The outer link of a ceiling SCARA runs from the elbow to a lift shaft 275 mm away and carries 15 kg there, with 127 N m at the elbow and 60 N m at the shaft's lower nut. Heights count from the inner arm's top, which it clears by 2 mm. At the elbow a gear unit (body 86, flange 107, ten M5 on 96) rests 14 up. At the shaft a nut (seat 56, six M4 on 64) is flanged from below at 2, and a bracket stands on top at 38, on four M5 and two 4 mm pins. Two motor saddles need eight M5 threads in the floor at 14, and four posts stand there too, on M5 screws from below. The floor also takes an M4 earth screw and, 52 mm from the elbow's axis and 36° off the arm's line on the side away from the column, a hardened 10 mm stop pin, which reaches down into the inner arm and bears 3.6 kN; with the load at full stroke, that blow puts 165 N m on the lower nut. The flank that folds toward the column takes a push button and a tool socket (M12 x 1 each) and an air union (M14 x 1). When folded, the column's axis lies 325 mm from the elbow, 25° off the arm's line; its foot is 200 mm across and reaches 32 up, with a 6 mm weld above, round the column's 165 mm tube, and needs room for a 4 mm rubber strip. 120 yearly.

Nearly every face here locates a drive, so the arm is milled from 6061 plate as an open tub: stiff at its rim, and open above for motors and cables.

End radii of 63 and 51 hold the gear unit and the nut. The walls are 5 mm thick. Their rim falls from 77 at the elbow, where the bending is greatest, to 38 at the shaft. The floor is 12 mm thick where threads need it and 5 between the saddles' screws. Past 228 mm the nose is solid, 36 mm deep, with the nut's 56 mm bore right through it and the bracket's pin holes and threads in its top.

The folded foot would cut into the nose. A relief of radius 105, reaching up to 33, leaves 5 mm, enough for the strip and a 1 mm gap. The lip above it is bevelled at 45° to miss the weld.

The lower edge is rounded by 12 mm at the nose, fading out toward the elbow.

The part in build123d (millimetres):

```python
"""Outer arm."""

import math
from types import SimpleNamespace as Sizes
from build123d import *

INNER_L = 325
OUTER_L = 275
J1_RANGE = (-170, 170)
J2_RANGE = (-100, 155)
GAP = 2  # between links
LEAD_IN = 0.5
PITCH = {3: 0.5, 4: 0.7, 5: 0.8, 6: 1.0, 8: 1.25, 10: 1.5}
CLEAR = {3: 3.4, 4: 4.5, 5: 5.5, 6: 6.6, 8: 9, 10: 11, 12: 13.5}
CENTRE = ((0, 0),)
DOWEL = 4
DOWEL_DEPTH = 6.5
NUT_THREAD = 12
BRACKET_THREAD = 14
GASKET_SET = 0.85
MARK_D, MARK_DEPTH, MARK_H = 3, 0.8, 12  # zero marks, which line up in pairs


def polar(r, angle):
    return r * math.cos(math.radians(angle)), r * math.sin(math.radians(angle))


def circle_of(d, count, first=0.0, x=0.0):
    """The points of a bolt circle about (x, 0)."""
    return [(x + p[0], p[1]) for p in (polar(d / 2, first + 360 * k / count) for k in range(count))]


def both_sides(*points):
    return [(x, side * y) for x, y in points for side in (-1, 1)]


COLUMN_D = 165
COLUMN_WELD = 6
FOOT_D, FOOT_T = 200, 15  # the column's foot is two such rings, one on the other
FOOT_Z = GAP + FOOT_T
SEAT_SPIGOT = 3
AIR = Sizes(facing=139, z=512, d=14, pitch=1.0, flange=19)
FRAME_80 = dict(frame=80, pilot=70, circle=90, bolt=6, shaft=19, shaft_l=35, key=6, key_l=20, key_end=4, end_bolt=6, washer=24)
FRAME_60 = dict(frame=60, pilot=50, circle=70, bolt=5, shaft=14, shaft_l=30, key=5, key_l=16, key_end=4, end_bolt=5, washer=18)
MOTOR_1, MOTOR_2 = Sizes(**FRAME_80, body=83, brake=0), Sizes(**FRAME_60, body=66, brake=0)
J1 = Sizes(ratio=80, motor=MOTOR_1, x=0, z=FOOT_Z + SEAT_SPIGOT, flange=138, flange_t=12, body=113, depth=45, spigot=90, spigot_h=5, spline=82,
           bolt=6, holes=circle_of(125, 12), output=80, centre=26, out_bolt=10, out_circle=55, out_thread=15, out_ring=68,
           wave_h=16, wave_bore=28, wave_bolt=5, wave_holes=circle_of(45, 4, 45), hub=34, adapter=56, plate=144, plate_t=24,
           arm_depth=60, recess=116, floor=18, heads=76, cover=96, cover_holes=circle_of(86, 4, 45), cap_h=6.5, stop_r=76, stop_d=12, stop_l=60, range=J1_RANGE)
J2 = Sizes(ratio=50, motor=MOTOR_2, x=INNER_L, z=14, flange=107, flange_t=10, body=86, depth=36, spigot=67, spigot_h=6, spline=62.5,
           bolt=5, holes=circle_of(96, 10, 18), output=62, centre=20, out_bolt=8, out_circle=42, out_thread=12, out_ring=53,
           wave_h=12, wave_bore=22, wave_bolt=4, wave_holes=circle_of(35, 4, 45), hub=26, adapter=44, plate=110, plate_t=22,
           arm_depth=44, recess=88, floor=11, heads=58, cover=78, cover_holes=circle_of(68, 4, 45), cap_h=4, stop_r=52, stop_d=10, stop_l=32, range=J2_RANGE)
COVER_T = 1.5
for j in (J1, J2):
    j.face = j.flange_t + j.plate_t  # the motor's face, over the reducer flange's underside
    j.out_z = j.z - j.depth
    j.out_holes, j.out_dowel = circle_of(j.out_circle, 8, 22.5), [(j.out_circle / 2, 0)]
    j.cover_z = -j.arm_depth + COVER_T + GASKET_SET
GROOVE_ROOM = 1
STOP_BEYOND = 0.2
STOP_SOLID = 0.5
BUFFER_L = 3
STOP_HOLE = 9.97  # undersize reamer: 0.02 to 0.045 tight on the J2 pin
J2_PIN_ANGLE = -36


def arc_angle(j, length):
    return math.degrees(length / j.stop_r)


J1.groove = [a + way * (STOP_BEYOND + arc_angle(J1, BUFFER_L - GROOVE_ROOM / 2)) for a, way in zip(J1_RANGE, (-1, 1))]
J2.groove = [J2_PIN_ANGLE + J2_RANGE[0] - STOP_BEYOND, J2_PIN_ANGLE + J2_RANGE[1] + STOP_SOLID - arc_angle(J2, GROOVE_ROOM / 2)]
J2_PIN_AT = polar(J2.stop_r, J2_PIN_ANGLE)
OUTER_R1, OUTER_R2, OUTER_ROUND = 63, 51, 12
RIM_HIGH, RIM_LOW, RIM_KNEES, RIM_R = 77, 38, (34, 211), 200
TUB_WALL, TUB_END, TUB_R = 5, 228, 11
WEB_X, WEB_W, WEB_Z, ARM_EARTH_AT = (62, 216), 58, 7, (63, -34)
RELIEF_AT, RELIEF_R, RELIEF_Z = polar(INNER_L, 180 - J2_RANGE[1]), FOOT_D / 2 + 5, FOOT_Z + FOOT_T + 1  # clears the column's foot at +155
WELD_RELIEF_R = COLUMN_D / 2 + COLUMN_WELD + 5.5  # the lip over that relief is bevelled from here at 45 degrees, clear of the foot's weld
BUTTON_X, BUTTON_Z, BUTTON_D = 20, 60, 12
TOOL = Sizes(x=38, z=56, d=12, pitch=1.0, flange=16)
OUTLET = Sizes(x=64, z=56, d=AIR.d, pitch=AIR.pitch, flange=AIR.flange)
POSTS = both_sides((48, 45), (149, 45))
POST_BORE_D = 9.5
POST_BORE_DEPTH = 5.5
NUT_SEAT = 56
NUT_HOLES = circle_of(64, 6)
TOOTH = 5
TEETH_NUT = 44
TEETH_MOTOR = 22
BELT_3 = 340
BELT_4 = 500
PULLEY_DROP = 27
PULLEY_4_Z, PULLEY_3_Z = RIM_LOW + 1, RIM_LOW + 21
BRACKET_HOLES, BRACKET_DOWELS = both_sides((-36, 42.5), (34, 26)), [(42.5, 0), (-16, -42.5)]
PLATE_SLOT_X = 22


def pitch_r(teeth):
    return teeth * TOOTH / (2 * math.pi)


def belt_centres(length):
    """Distance between the two pulleys of a belt of that pitch length."""
    big, small = pitch_r(TEETH_NUT), pitch_r(TEETH_MOTOR)
    centres = length / 3
    for _ in range(20):
        lean = math.asin((big - small) / centres)
        centres = (length - math.pi * (big + small) - 2 * lean * (big - small)) / (2 * math.cos(lean))
    return centres


J3_X, J4_X = OUTER_L - belt_centres(BELT_3), OUTER_L - belt_centres(BELT_4)
J3_FACE, J4_FACE = PULLEY_3_Z + PULLEY_DROP, PULLEY_4_Z + PULLEY_DROP
PLATE_3 = Sizes(x=J3_X, back=-31, tunnel=32, room=27, leg=36, roof=-28.5, floor=J2.z - J3_FACE)
PLATE_4 = Sizes(x=J4_X, back=-37, tunnel=36.5, room=23, leg=40, roof=-29, floor=J2.z - J4_FACE)
for plate in (PLATE_3, PLATE_4):
    plate.slots = both_sides(*[(x, plate.leg + CLEAR[5]) for x in (-PLATE_SLOT_X, PLATE_SLOT_X)])
PLATE_SCREWS = [(plate.x + x, y) for plate in (PLATE_4, PLATE_3) for x, y in plate.slots]


def disc(d, z0, z1, at=CENTRE, mode=Mode.ADD):
    with Locations(*[(x, y, (z0 + z1) / 2) for x, y in at]):
        Cylinder(d / 2, abs(z1 - z0), mode=mode)


def hole(d, z0, z1, at=CENTRE):
    disc(d, z0, z1, at, Mode.SUBTRACT)


def drill_depth(size, depth):
    """The full depth of the tap drill under a blind thread."""
    return abs(depth) + 2 * PITCH[size]


def tapped(size, z, depth, at):
    """Blind threads from the face at z; they go up where depth is positive."""
    hole(size, z, z + depth, at)
    hole(size - PITCH[size], z, z + math.copysign(drill_depth(size, depth), depth), at)


def lead_in(d, z, way, at=CENTRE, size=LEAD_IN):
    """The 45 degree mouth of a bore that goes from z upward (way 1) or downward (-1)."""
    radii = (d / 2 + size, d / 2)[::way]
    with Locations(*[(x, y, z + way * size / 2) for x, y in at]):
        Cone(*radii, size, mode=Mode.SUBTRACT)


def edge_mark(x, r, angle):
    """Where a zero mark's cutter stands, at a round of radius r about (x, 0)."""
    return shifted([polar(r + MARK_D / 2 - MARK_DEPTH, angle)], x)


def shifted(points, x):
    return [(x + p[0], p[1]) for p in points]


def flank(r1, r2, length):
    """Sine and cosine of the angle by which a link's flanks close in."""
    s = (r1 - r2) / length
    return s, math.sqrt(1 - s * s)


def link_outline(r1, r2, length, z=0.0):
    s, c = flank(r1, r2, length)
    a, b = (r1 * s, r1 * c), (length + r2 * s, r2 * c)
    with BuildSketch(Plane.XY.offset(z)) as outline:
        with BuildLine():
            Line(a, b)
            ThreePointArc(b, (length + r2, 0), (b[0], -b[1]))
            Line((b[0], -b[1]), (a[0], -a[1]))
            ThreePointArc((a[0], -a[1]), (-r1, 0), a)
        make_face()
    return outline.sketch


def link_bay(r1, r2, length, inset, x0, x1, corner, z=0.0):
    """What lies between x0 and x1 of a link's outline drawn in by inset, with round corners."""
    outline = link_outline(r1 - inset, r2 - inset, length)
    with BuildSketch(Plane.XY.offset(z)) as bay:
        add(outline)
        with Locations(((x0 + x1) / 2, 0)):
            Rectangle(x1 - x0, 4 * r1, mode=Mode.INTERSECT)
        fillet([v for v in bay.vertices() if min(abs(v.X - x0), abs(v.X - x1)) < 1e-3], corner)
    return bay.sketch


def side_view(corners):
    """A closed outline in x and z; a third number rounds its corner."""
    with BuildSketch(Plane.XZ) as view:
        Polygon(*[c[:2] for c in corners], align=None)
        for x, z, r in (c for c in corners if len(c) > 2):
            fillet(view.vertices().sort_by_distance((x, z, 0))[0], r)
    return view.sketch


def rim_line(lift=0.0):
    return [(-2 * OUTER_R1, RIM_HIGH + lift), (RIM_KNEES[0], RIM_HIGH + lift, RIM_R), (RIM_KNEES[1], RIM_LOW + lift, RIM_R), (OUTER_L + 2 * OUTER_R2, RIM_LOW + lift)]


def tub_outline(z=0.0):
    return link_bay(OUTER_R1, OUTER_R2, OUTER_L, TUB_WALL, -2 * OUTER_R1, TUB_END, TUB_R, z)


def rounding_outline(z=0.0):
    """The lower edge is rounded along this line, so that the round fades out toward the elbow."""
    return link_outline(OUTER_R1 + OUTER_ROUND + 2, OUTER_R2 + 0.3, OUTER_L, z)


def on_far_flank(x, z):
    s, c = flank(OUTER_R1, OUTER_R2, OUTER_L)
    return Location(Plane((x, (OUTER_R1 - x * s) / c, z), x_dir=(0, 0, 1), z_dir=(s, c, 0)))


BUTTON_PLACE, TOOL.place, OUTLET.place = on_far_flank(BUTTON_X, BUTTON_Z), on_far_flank(TOOL.x, TOOL.z), on_far_flank(OUTLET.x, OUTLET.z)
FLANK_THREADS = ((BUTTON_D, BUTTON_PLACE), (TOOL.d, TOOL.place), (OUTLET.d, OUTLET.place))  # all of pitch 1
ELBOW_MARK = edge_mark(0, OUTER_R1, -90)
NOSE_MARK = edge_mark(OUTER_L, OUTER_R2, 0)  # the lift shaft's turn is at zero when the slit in its lower clamp collar lies under this mark

rim, quill = rim_line(), [(OUTER_L, 0)]
with BuildPart() as arm:
    extrude(rounding_outline(GAP), RIM_HIGH, dir=(0, 0, 1))
    fillet(arm.edges().group_by(Axis.Z)[0], OUTER_ROUND)
    extrude(link_outline(OUTER_R1, OUTER_R2, OUTER_L), 2 * RIM_HIGH, both=True, mode=Mode.INTERSECT)
    extrude(side_view([(rim[-1][0], 0), *rim[::-1], (rim[0][0], 0)]), 2 * OUTER_R1, both=True, mode=Mode.INTERSECT)
    extrude(tub_outline(J2.z), RIM_HIGH, dir=(0, 0, 1), mode=Mode.SUBTRACT)
    with BuildSketch(Plane.XY.offset(WEB_Z)):
        with Locations((sum(WEB_X) / 2, 0)):
            RectangleRounded(WEB_X[1] - WEB_X[0], WEB_W, TUB_R)
    extrude(amount=J2.z, mode=Mode.SUBTRACT)
    hole(2 * RELIEF_R, 0, RELIEF_Z, [RELIEF_AT])
    lead_in(COLUMN_D, RELIEF_Z, 1, [RELIEF_AT], WELD_RELIEF_R - COLUMN_D / 2)
    hole(J2.body, 0, J2.z)
    lead_in(J2.body, J2.z, -1)
    hole(J2.bolt, 0, J2.z, J2.holes)
    hole(5, 0, J2.z, PLATE_SCREWS)  # M5
    hole(4, 0, J2.z, [ARM_EARTH_AT])  # M4
    hole(STOP_HOLE, 0, J2.z, [J2_PIN_AT])
    hole(CLEAR[5], 0, J2.z, POSTS)
    hole(POST_BORE_D, 0, GAP + POST_BORE_DEPTH, POSTS)
    hole(NUT_SEAT, 0, RIM_LOW, quill)
    lead_in(NUT_SEAT, GAP, 1, quill)
    tapped(4, GAP, NUT_THREAD, shifted(NUT_HOLES, OUTER_L))
    tapped(5, RIM_LOW, -BRACKET_THREAD, shifted(BRACKET_HOLES, OUTER_L))
    hole(DOWEL, RIM_LOW - DOWEL_DEPTH, RIM_LOW, shifted(BRACKET_DOWELS, OUTER_L))
    hole(MARK_D, 0, MARK_H, ELBOW_MARK)
    hole(MARK_D, RIM_LOW - MARK_H, RIM_LOW, NOSE_MARK)
    for size, place in FLANK_THREADS:
        with Locations(place):
            Cylinder(size / 2, 3 * TUB_WALL, mode=Mode.SUBTRACT)

result = arm.part
```
